We need the underside of a 17 g toy quadcopter: it carries the cell, seats the motors and lands the aircraft. Datum: floor under the middle, lens toward -y, mm.

- Main board: 24 square with 6.4 wide arms, underside at z 13; a lamp under each tip, 3.9 outboard of the motor axis; a switch 6.7 x 1.4 high at the rear edge.
- Four motors, 6 across, at x, y ±16.3, caps at z 7.7, dropped in from above. Two 0.4 leads leave under each cap and rise 3.5 inboard.
- Cell: 17.6 x 15 x 8, top at z 11.
- Camera: 6 square, y -10.6 to -9, axis at z 13; barrel 5.2 across.
- Canopy: 1.4 x 6 screws from below at ±10.75, tips at z 17.9; outboard catches 3.4 wide, reaching 5.05 from each motor axis at z 14.4.

A motor pulls 0.09 N and twists 0.5 mN m, or 1 mN m while jammed. Expect 1 m falls. 200,000 a year.

The volume pays for an injection mould, and ABS takes knocks. I want no slides, so every opening runs up or down.

The belly has 0.9 mm walls and leaves the cell about 0.4 mm at each end. Eight vents wrap round its bottom edge, where steel from below can form them.

Each motor stands in a 6.3 mm cup. Six crush ribs on a 5.8 mm circle centre it; even a jammed motor twists with only about 0.35 N at the can. A slot through the cup floor lets the leads turn into a small duct inboard. Two legs per cup stand either side of that slot and hold the belly 2.1 mm off the floor.

At each pod end a loop takes bumps, and its bar, with its underside at z 14.7, passes over the canopy's catch. The window under the bar opens downward and lets the lamp shine out. Screw heads seat at z 11.9 in wells. The camera stands in a shallow recess behind a 5.4 mm lens bore.

The part in CadQuery (millimetres):

```python
"""Lower shell."""

import math
import cadquery as cq

ARM = 23.0  # middle to motor axis
ARM_ANGLES = (-45, -135, 135, 45)  # front left, front right, rear right, rear left
ARM_WIDTH = 6.4
BODY = 24.0  # the centre body, square at the seam
POD_R = 4.6
SEAM = 13.0  # rim of the lower shell, underside of the main board, axis of the lens
WALL = 0.9
DRAFT = 3.0
NOSE_FRONT, NOSE_D, NOSE_BORE = -13.6, 6.9, 5.4
NOSE_ROOT, NOSE_SIDE, NOSE_CORNER = -11.4, 7.8, 1.4
ARM_UNDER, ARM_EDGE_R = 9.7, 1.0
BELLY_X, BELLY_Y, BELLY_BOTTOM, BELLY_CORNER, BELLY_EDGE_R = 21.0, 18.8, 2.1, 1.8, 0.6
BELLY_BLEND_R, POD_BLEND_R = 0.4, 0.6
VENT_PITCH, VENT_WIDTH, VENT_TOP, VENT_REACH = 7.1, 2.7, 6.8, 3.0
CUP_BOTTOM, CUP_R, CUP_WAIST, CUP_WAIST_R = 6.3, 3.75, 8.6, 3.85
LEG_FOOT, LEG_ROOT = (0.0, 2.8, 1.6, 3.5), (11.0, 3.6, 0.5, 3.75)  # height, width, inner and outer face across
LEG_RIB_WIDTH, LEG_RIB_FOOT, LEG_RIB_TOP = 1.3, 3.8, 4.4
LOOP_WIDTH, LOOP_WINDOW, LOOP_IN, LOOP_OUT = 6.8, 4.5, 4.9, 6.1
LOOP_ROOT, LOOP_BAR, LOOP_TOP, LOOP_EDGE_R = 9.4, 14.7, 16.3, 0.45
LAMP_NOTCH_WIDTH = 3.0
LAMP_NOTCH_DEPTH = 1.0
DUCT_OUT, DUCT_WIDTH, DUCT_BOTTOM, DUCT_EDGE_R = -5.1, 3.9, 7.9, 0.7  # the motor's leads rise in it
LEAD_SLOT, LEAD_SLOT_END = 1.9, -0.3  # through the cup's floor, clear of the legs' roots
SCREW_OUT = -7.8
SCREW_SEAT = 11.9
SCREW_CLEAR = 1.7
SCREW_WELL = 3.0
LOWER_BOSS_D = 5.0
MOTOR_D = 6.0
MOTOR_FOOT = 7.7
GRIP_RIBS, GRIP_D, GRIP_TOP = 6, 5.8, 10.4  # crush ribs in the lower cup alone place the can, and hold it against thrust and torque
MOTOR_HOLE = MOTOR_D + 0.3  # the cup's wall clears the can by 0.15 a side, and backs it up in a crash
CAMERA_SIDE, CAMERA_FRONT, CAMERA_BACK, SENSOR_T = 6.0, -10.6, -9.4, 0.4
CAMERA_REAR, CAMERA_PLAY = CAMERA_BACK + SENSOR_T, 0.15  # it stands in a pocket ahead of the belly's wall, out of the cell's reach
BOARD_CORNER = 0.6
SWITCH_L = 6.7
SWITCH_H = 1.4


def at_pods(feature):
    """A feature that is drawn about one motor's axis, repeated on all four arms."""
    pod = feature.translate((ARM, 0, 0)).val()
    turns = [cq.Location((0, 0, 0), (0, 0, 1), angle) for angle in ARM_ANGLES]
    return cq.Workplane(obj=cq.Compound.makeCompound([pod.moved(turn) for turn in turns]))


def outline(*points):
    """A closed profile. A point's third number is the radius of its corner."""
    face = cq.Face.makeFromWires(cq.Wire.makePolygon([cq.Vector(p[0], p[1], 0) for p in points], close=True))
    for x, y, radius in [p for p in points if len(p) == 3]:
        corner = min(face.Vertices(), key=lambda v: math.hypot(v.X - x, v.Y - y))
        face = face.fillet2D(radius, [corner])
    return cq.Sketch().face(face.outerWire())


def rounded_rect(length, width, corner=0.0):
    sketch = cq.Sketch().rect(length, width)
    return sketch.vertices().fillet(corner) if corner else sketch


def turned(*points):
    """A solid of revolution about z from (radius, height) points."""
    return cq.Workplane("XZ").polyline(points).close().revolve(360, (0, 0, 0), (0, 1, 0))


def drafted(x, y, length, width, z0, z1, corner=0.0, draft=DRAFT):
    """A block of that size at z0 that narrows toward z1."""
    return (
        cq.Workplane("XY", origin=(x, y, z0))
        .placeSketch(rounded_rect(length, width, corner))
        .extrude(z1 - z0, taper=draft)
    )


def frame_plan(inset=0.0):
    """The centre body and the four arms, as they lie in the seam."""
    half = ARM_WIDTH / 2 - inset
    root = (BODY / 2 - inset) * math.sqrt(2) - half  # where an arm's side leaves the body
    corner = BOARD_CORNER + inset
    points = []
    for angle in sorted(ARM_ANGLES):
        c, s = math.cos(math.radians(angle)), math.sin(math.radians(angle))
        for along, across, *radius in ((root, -half, corner), (ARM, -half), (ARM, half), (root, half, corner)):
            points.append((along * c - across * s, along * s + across * c, *radius))
    return outline(*points)


def nose():
    """The lens housing, square at its root and round at its mouth. The seam halves it."""
    root = rounded_rect(NOSE_SIDE, NOSE_SIDE, NOSE_CORNER)
    mouth = rounded_rect(NOSE_D, NOSE_D, NOSE_D / 2 - 0.15)
    plane = cq.Workplane("XZ", origin=(0, NOSE_ROOT, SEAM))
    housing = plane.placeSketch(root, mouth.moved(cq.Location((0, 0, NOSE_ROOT - NOSE_FRONT)))).loft(ruled=True)
    stem = cq.Workplane("XZ", origin=(0, NOSE_ROOT, SEAM)).placeSketch(root).extrude(-3.0)
    above = cq.Workplane("XY").box(BODY, 2 * BODY, BODY, centered=(True, True, False)).translate((0, 0, SEAM))
    return housing.union(stem).cut(above)


def lens_bore():
    return (
        cq.Workplane("XZ", origin=(0, CAMERA_FRONT + 0.5, SEAM))
        .circle(NOSE_BORE / 2)
        .extrude(CAMERA_FRONT - NOSE_FRONT + 1)
    )


def lower_tray(inset):
    under = ARM_UNDER + inset
    lean = (SEAM - under) * math.tan(math.radians(DRAFT))
    return (
        cq.Workplane("XY")
        .placeSketch(
            frame_plan(inset + lean).moved(cq.Location((0, 0, under))),
            frame_plan(inset).moved(cq.Location((0, 0, SEAM))),
        )
        .loft(ruled=True)
        .faces("<Z").edges()
        .fillet(max(ARM_EDGE_R - inset, 0.3))
    )


def belly(inset):
    return (
        drafted(0, 0, BELLY_X - 2 * inset, BELLY_Y - 2 * inset, ARM_UNDER + 1.5, BELLY_BOTTOM + inset, BELLY_CORNER - inset)
        .faces("<Z").edges()
        .fillet(max(BELLY_EDGE_R - inset, 0.25))
    )


def leg():
    blade = (
        cq.Workplane("XY")
        .placeSketch(*[
            rounded_rect(width, outer - inner, 0.85).moved(cq.Location((0, (inner + outer) / 2, z)))
            for z, width, inner, outer in (LEG_FOOT, LEG_ROOT)
        ])
        .loft(ruled=True)
        .faces("<Z").edges()
        .fillet(0.8)
    )
    rib = (
        cq.Workplane("XY")
        .placeSketch(*[
            rounded_rect(width, 1.4, 0.45).moved(cq.Location((0, outer - 0.7, z)))
            for z, width, outer in ((0.9, LEG_RIB_WIDTH - 0.2, LEG_RIB_FOOT), (SEAM - 1, LEG_RIB_WIDTH + 0.2, LEG_RIB_TOP))
        ])
        .loft(ruled=True)
        .faces("<Z").edges()
        .fillet(0.35)
    )
    return rib.union(blade)


def loop_window():
    """The gap between a loop's posts, open downward."""
    top = LOOP_WINDOW / 2
    bottom = top + (LOOP_BAR - CUP_WAIST) * math.tan(math.radians(DRAFT))
    return (
        cq.Workplane("YZ")
        .polyline([(-bottom, CUP_WAIST), (bottom, CUP_WAIST), (top, LOOP_BAR), (-top, LOOP_BAR)])
        .close()
        .extrude(LOOP_OUT + 1)
    )


def end_loop():
    """The bumper at a pod's end. Its bar holds the canopy's catch, and a ramp on the bar leads the catch in."""
    half = LOOP_WIDTH / 2
    profile = outline((0, LOOP_ROOT), (CUP_R, LOOP_ROOT), (LOOP_OUT + 0.03, SEAM - 0.85, 2.0), (LOOP_OUT - 0.1, LOOP_TOP + 1), (0, LOOP_TOP + 1))
    face = outline(
        (half - 0.1, CUP_WAIST), (half, SEAM, 8), (half - 0.1, LOOP_TOP, 0.9),
        (0.1 - half, LOOP_TOP, 0.9), (-half, SEAM, 8), (0.1 - half, CUP_WAIST),
    )

    def outer_edge(edge):
        p = edge.positionAt(0.5)
        return (
            edge.geomType() != "LINE"
            and p.x > 2
            and math.hypot(p.x, p.y) > CUP_R + 0.2
            and (abs(p.y) > half - 0.9 or p.z > LOOP_TOP - 0.01)
        )

    return (
        cq.Workplane("XZ")
        .placeSketch(profile)
        .revolve(360, (0, 0, 0), (0, 1, 0))
        .intersect(cq.Workplane("YZ", origin=(1, 0, 0)).placeSketch(face).extrude(LOOP_OUT))
        .edges().filter(outer_edge)
        .fillet(LOOP_EDGE_R)
        .cut(turned((0, SEAM), (LOOP_IN - 0.05, SEAM), (LOOP_IN, LOOP_TOP - 0.9), (LOOP_IN + 0.42, LOOP_TOP + 0.1), (0, LOOP_TOP + 0.1)))
        .cut(loop_window())
    )


def lower_cup():
    profile = outline(
        (0, SEAM), (0, CUP_BOTTOM), (CUP_R, CUP_BOTTOM, 0.8), (CUP_WAIST_R, CUP_WAIST, 6.0),
        (POD_R - 0.07, SEAM - 1.5, 6.0), (POD_R, SEAM),
    )
    return cq.Workplane("XZ").placeSketch(profile).revolve(360, (0, 0, 0), (0, 1, 0))


def lead_duct():
    return (
        drafted(DUCT_OUT + 1.6, 0, 3.2, DUCT_WIDTH, ARM_UNDER + 0.5, DUCT_BOTTOM, 1.0)
        .faces("<Z").edges()
        .fillet(DUCT_EDGE_R)
    )


def lower_skin():
    def pod_joint(edge):
        """Where an arm runs into its cup, below the seam."""
        p = edge.Center()
        return ARM - POD_R < math.hypot(p.x, p.y) < ARM - POD_R / 2 and p.z < SEAM - 0.01

    belly_joint = cq.selectors.BoxSelector(
        (-BELLY_X / 2, -BELLY_Y / 2, ARM_UNDER - 0.05), (BELLY_X / 2, BELLY_Y / 2, ARM_UNDER + 0.05)
    )
    skin = (
        lower_tray(0)
        .union(belly(0))
        .edges(belly_joint)
        .fillet(BELLY_BLEND_R)
        .union(at_pods(lower_cup()))
        .edges().filter(pod_joint)
        .fillet(POD_BLEND_R)
        .union(nose())
    )
    one_leg = leg()
    for feature in (one_leg, one_leg.rotate((0, 0, 0), (0, 0, 1), 180), lead_duct(), end_loop()):
        skin = skin.union(at_pods(feature))
    return skin


def grip_rib():
    """A V-rib with a narrow crest. Its top slopes back into the cup's wall and leads the motor in."""
    crest = GRIP_D / 2
    section = outline((0, -0.04), (0.6, -0.35), (0.6, 0.35), (0, 0.04))
    return (
        cq.Workplane("XY")
        .placeSketch(*[
            section.moved(cq.Location((crest + back, 0, z)))
            for z, back in ((MOTOR_FOOT - 0.1, 0), (GRIP_TOP, 0), (GRIP_TOP + 1.3, 0.8))
        ])
        .loft(ruled=True)
    )


def lower_room():
    """All that is open upward: the hollow with its screw bosses, the motor seats, the lead slots, the camera's pocket and the notches."""
    pod_room = (
        turned((0, MOTOR_FOOT), (MOTOR_HOLE / 2, MOTOR_FOOT), (MOTOR_HOLE / 2 + 0.04, ARM_UNDER), (POD_R - WALL - 0.1, SEAM - 1.3), (POD_R - WALL, SEAM), (0, SEAM))
        .faces("<Z").edges()
        .fillet(0.2)
    )
    rib = grip_rib()
    for k in range(GRIP_RIBS):
        pod_room = pod_room.cut(rib.rotate((0, 0, 0), (0, 0, 1), (k + 0.5) * 360 / GRIP_RIBS))
    slot = LEAD_SLOT_END - DUCT_OUT - WALL + 0.2
    pod_room = (
        pod_room
        .union(drafted(LEAD_SLOT_END - slot / 2, 0, slot, LEAD_SLOT, ARM_UNDER + WALL + 0.1, CUP_BOTTOM, 0.6, draft=2.5))
        .union(drafted(POD_R - 0.9, 0, 2.2, LAMP_NOTCH_WIDTH, SEAM, SEAM - LAMP_NOTCH_DEPTH))
    )
    boss = turned((0, ARM_UNDER), (LOWER_BOSS_D / 2 + 0.05, ARM_UNDER), (LOWER_BOSS_D / 2 - 0.05, SEAM), (0, SEAM))
    return (
        lower_tray(WALL)
        .union(belly(WALL))
        .cut(at_pods(boss.translate((SCREW_OUT, 0, 0))))
        .union(at_pods(pod_room))
        .union(drafted(0, (CAMERA_FRONT + CAMERA_REAR) / 2, CAMERA_SIDE + 2 * CAMERA_PLAY, CAMERA_REAR - CAMERA_FRONT + 2 * CAMERA_PLAY,
                       SEAM - CAMERA_SIDE / 2 - 0.05, SEAM, draft=-DRAFT))
        .union(lens_bore())
        .union(drafted(0, BODY / 2 - 0.4, SWITCH_L + 0.8, 2, SEAM, SEAM - SWITCH_H - 0.3))
    )


def lower_openings():
    """All that is open downward: eight vents round the belly's edge and four screw wells."""
    well = turned((0, ARM_UNDER), (SCREW_WELL / 2 + 0.05, ARM_UNDER), (SCREW_WELL / 2, SCREW_SEAT), (SCREW_CLEAR / 2 + 0.02, SCREW_SEAT), (SCREW_CLEAR / 2, SEAM), (0, SEAM))
    openings = at_pods(well.translate((SCREW_OUT, 0, 0)))
    for turn, half in ((0, BELLY_X / 2), (90, BELLY_Y / 2), (180, BELLY_X / 2), (270, BELLY_Y / 2)):
        for across in (VENT_PITCH / 2, -VENT_PITCH / 2):
            vent = drafted(half - VENT_REACH / 2 + 1, across, VENT_REACH + 2, VENT_WIDTH, BELLY_BOTTOM, VENT_TOP, VENT_WIDTH / 2 - 0.2, draft=1.5)
            openings = openings.union(vent.rotate((0, 0, 0), (0, 0, 1), turn))
    return openings


result = lower_skin().cut(lower_room()).cut(lower_openings())
```
